- Carries and cools a floor robot's power electronics, and lids the wet space round its drive axle.
- Datum: plate centre, x right, y aft.
- Rests on two steel channels, 36 mm wide, outer edges x ±148; M5 at x ±130, y −81 and 63.
- Wheel arches start at x ±148, open inward; their tops are 15 mm above the channels.
- A shelf ends at y −90; a wall stands at y 94.
- Units, each on two M4 screws in line with y: driver (−72, −10), 140 mm apart; contactors (68, 25) and (68, −45), 56; fuse (105, −10), 86; four small units at x 0 and 28, y −45 and 25, 52.
- Leads pass down in grommets for 20 mm holes at (−28, 77), (0, 73), (100, 77).
- The driver sheds about 12 W.
- 150 a year.

Cooling and sealing both ask for one unbroken sheet, so I use 3 mm aluminium 5052-H32, laser cut, bent and left bare.

Between the channels and behind the shelf, 0.224 × 0.183 = 0.041 m² of its underside is free to the air. Bare aluminium that faces down in still air sheds only about 4 W/m²K, so that side alone would need a rise of some 73 K to shed 12 W. Most of the heat must therefore leave by other ways: through the channels into the frame, and from the plate's top and the driver's case into the air above. This is an estimate to be tested.

The plate is 186 mm long, which laps the shelf by 3 mm and stops 1 mm short of the wall. It is 295 mm wide, so 0.5 mm remains to each arch. Both side edges turn up by 17 mm; they cover the arches' open ends and stiffen the plate.

The units' screws go into clinch nuts that are pressed in from below. Nobody can hold a loose nut once the lid is down, and the 16 filled holes let no splash through. The three lead holes take grommets, which guard the leads from the sheet's edges but aren't sealed.

The model, in OpenSCAD:

```openscad
// Heat plate. Carries the power units, and is the lid of the axle's well.

$fn = 96;

CLEARANCE_5 = 5.5;
CLINCH_4 = 5.4;  // shank
SMALL_GROMMET = 20;
SADDLE_X = 130;
HEAT_PLATE = [295, 186, 3];
HEAT_FLANGE = 17;
HEAT_ROWS = [-81, 63];
HEAT_WAYS = [[-28, 77], [0, 73], [100, 77]];  // the motor's lead; the brake release; brake and encoder
TRACTION_DRIVER = [100, 150, 36];
CONTACTOR = [40, 66, 50];
FUSE = [26, 96, 28];
BRANCH_UNIT = [22, 62, 24];
HEAT_FRONT = -45;  // the two rows of small units
HEAT_REAR = 25;
DRIVER_AT = [-72, -10];
FUSE_AT = [105, -10];
CONTACTORS_AT = [[68, HEAT_REAR], [68, HEAT_FRONT]];
BRANCH_FUSES_AT = [[0, HEAT_FRONT], [28, HEAT_FRONT]];
CHARGE_FUSE_AT = [28, HEAT_REAR];
DIODE_AT = [0, HEAT_REAR];

width = HEAT_PLATE[0];
length = HEAT_PLATE[1];
thick = HEAT_PLATE[2];
bend = thick;  // inner radius
eps = 0.01;

// The two fixing holes of a unit with ears at its ends.
function ear_spots(size, at) =
    [for (side = [-1, 1]) [at[0], at[1] + side * (size[1] / 2 - 5)]];

HEAT_UNITS = [
    [TRACTION_DRIVER, [DRIVER_AT]],
    [CONTACTOR, CONTACTORS_AT],
    [FUSE, [FUSE_AT]],
    [BRANCH_UNIT, concat(BRANCH_FUSES_AT, [CHARGE_FUSE_AT, DIODE_AT])]
];
HEAT_UNIT_SPOTS = [for (unit = HEAT_UNITS, place = unit[1], spot = ear_spots(unit[0], place)) spot];
HEAT_PLATE_SPOTS = [for (y = HEAT_ROWS, side = [-1, 1]) [side * SADDLE_X, y]];

module holes(spots, d) {
    for (spot = spots)
        translate([spot[0], spot[1], -eps])
            cylinder(d = d, h = thick + 2 * eps);
}

// A rectangle with its two lower corners rounded.
module trough(width, bottom, top, radius) {
    hull() {
        for (side = [-1, 1])
            translate([side * (width / 2 - radius), bottom + radius])
                circle(radius);
        translate([-width / 2, top - 1])
            square([width, 1]);
    }
}

// The section of the bent sheet, in (x, z).
module strip() {
    difference() {
        trough(width, 0, HEAT_FLANGE, bend + thick);
        trough(width - 2 * thick, thick, HEAT_FLANGE + eps, bend);
    }
}

difference() {
    rotate([90, 0, 0])
        linear_extrude(height = length, center = true)
            strip();
    holes(HEAT_PLATE_SPOTS, CLEARANCE_5);
    holes(HEAT_UNIT_SPOTS, CLINCH_4);
    holes(HEAT_WAYS, SMALL_GROMMET);
}
```
